- A wheel for a hand-pushed toy robot, not driven, which turns on a fixed hub.
- Positions are from the leg's flat outer face, along the axle. The hub's journal runs from 0 to 12.8 mm. It is 15.2 mm across at the outer end and narrows toward the leg by 1 degree a side. A flange 16.4 mm across and 1.5 mm thick follows, and should lie about flush with the wheel.
- The leg's face is 19.8 mm wide and does not turn; the rim must not rub on it.
- The leg reaches 9.9 mm below the axle and must clear the floor by 7 mm or more.
- Behind the rear axle a bar can swing across, with its nearest edge 16.8 mm above the axle and 10.1 mm behind it.
- Load: 7 N down, 2 N sideways, on hard indoor floors.
- 80,000 a year.

The floor and the swinging bar bracket the diameter. Floor clearance asks for a radius of at least 16.9 mm, and the bar's edge passes at √(16.8² + 10.1²) = 19.6 mm. I take 18.5 mm, which leaves 8.6 mm below the leg and 1.1 mm under the bar.

Injection-moulded ABS will do, since an undriven wheel needs little grip. The bore is 15.5 mm at its outer end and tapers with the journal. A recess of 17.2 mm takes the flange. At the back the nave stands 1 mm proud, so a small collar rubs on the leg and the rim stays clear.

The wheel is 13 mm wide. Solid, it would sink and cool slowly, so I core it from the back, leaving a 1.5 mm face, a rim of about 1.5 mm under the grooves and four spokes. Four windows open the face. The tread has two rows of twelve blocks, staggered so that one row always bears. The mould parts between the rows and needs no slides.

The part in CadQuery (millimetres):

```python
"""Wheel. Two rows of staggered tread blocks and four windows, cored from the back round a proud nave. The middle of the tread is z = 0."""

import math

import cadquery as cq

WALL = 1.2
EDGE = 0.3                      # how far the collar's edge lies inside the nave's
ROUND_DRAFT = 1.0               # on the wheel, as on the hub's journal
HUB_FLANGE_D = 16.4
HUB_D = 15.2
HUB_FLANGE = 1.5
WHEEL_D = 37.0
WHEEL_WIDTH = 13.0
TREAD_BLOCKS = 12
TREAD_DEPTH = 0.9
TREAD_GROOVE = 4.0
WHEEL_WINDOW = (11.5, 15.5, 11.0)       # from a chord out to an arc, and how long
WHEEL_PLAY = 0.3                # on the journal's diameter, and along it
FLANGE_ROOM = 0.4               # round the hub's flange, so that the wheel runs on the journal alone
THRUST_COLLAR = 1.0             # the nave stands proud of the wheel's back, and holds the rim off the leg
WHEEL_WALL = 1.5
NAVE_D = HUB_FLANGE_D + 2 * WHEEL_WALL


def downward(z):
    return cq.Workplane(cq.Plane((0, 0, z), (1, 0, 0), (0, 0, -1)))


def tread(inset=0.0):
    return (
        cq.Sketch()
        .circle(WHEEL_D / 2 - inset)
        .parray(WHEEL_D / 2, 0, 360, TREAD_BLOCKS)
        .rect(2 * (TREAD_DEPTH + inset), TREAD_GROOVE + 2 * inset, mode="s")
    )


half = WHEEL_WIDTH / 2
stagger = 90 / TREAD_BLOCKS
inset = half * math.tan(math.radians(ROUND_DRAFT))

front_row = (
    cq.Workplane("XY")
    .placeSketch(tread())
    .extrude(half, taper=ROUND_DRAFT)
    .rotate((0, 0, 0), (0, 0, 1), stagger)
)
# the back row's grooves keep sharp corners all the way down
back_row = (
    downward(0)
    .placeSketch(tread(), tread(inset).moved(cq.Location((0, 0, half))))
    .loft()
    .rotate((0, 0, 0), (0, 0, 1), -stagger)
)
wheel = front_row.union(back_row)

pockets = (  # four pockets between spokes
    cq.Sketch()
    .circle(WHEEL_D / 2 - TREAD_DEPTH - WHEEL_WALL)
    .circle(NAVE_D / 2, mode="s")
    .rect(WHEEL_D, WALL, mode="s")
    .rect(WALL, WHEEL_D, mode="s")
)
wheel = wheel.cut(
    cq.Workplane("XY", origin=(0, 0, -half))
    .placeSketch(pockets)
    .extrude(WHEEL_WIDTH - WHEEL_WALL, taper=ROUND_DRAFT)
)

wheel = wheel.union(
    downward(-half).circle(NAVE_D / 2 - EDGE).extrude(THRUST_COLLAR, taper=ROUND_DRAFT)
)

windows = (
    cq.Sketch()
    .parray((WHEEL_WINDOW[0] + WHEEL_D / 2) / 2, 45, 360, 4)
    .rect(WHEEL_D / 2 - WHEEL_WINDOW[0], WHEEL_WINDOW[2])
    .reset()
    .circle(WHEEL_WINDOW[1], mode="i")
)
wheel = wheel.cut(
    downward(half).placeSketch(windows).extrude(WHEEL_WALL, taper=ROUND_DRAFT)
)

wheel = wheel.cut(
    downward(half)
    .circle(HUB_FLANGE_D / 2 + FLANGE_ROOM)
    .extrude(HUB_FLANGE, taper=ROUND_DRAFT)
)
wheel = wheel.cut(
    downward(half - HUB_FLANGE)
    .circle((HUB_D + WHEEL_PLAY) / 2)
    .extrude(WHEEL_WIDTH + THRUST_COLLAR - HUB_FLANGE, taper=ROUND_DRAFT)
)

result = wheel
```
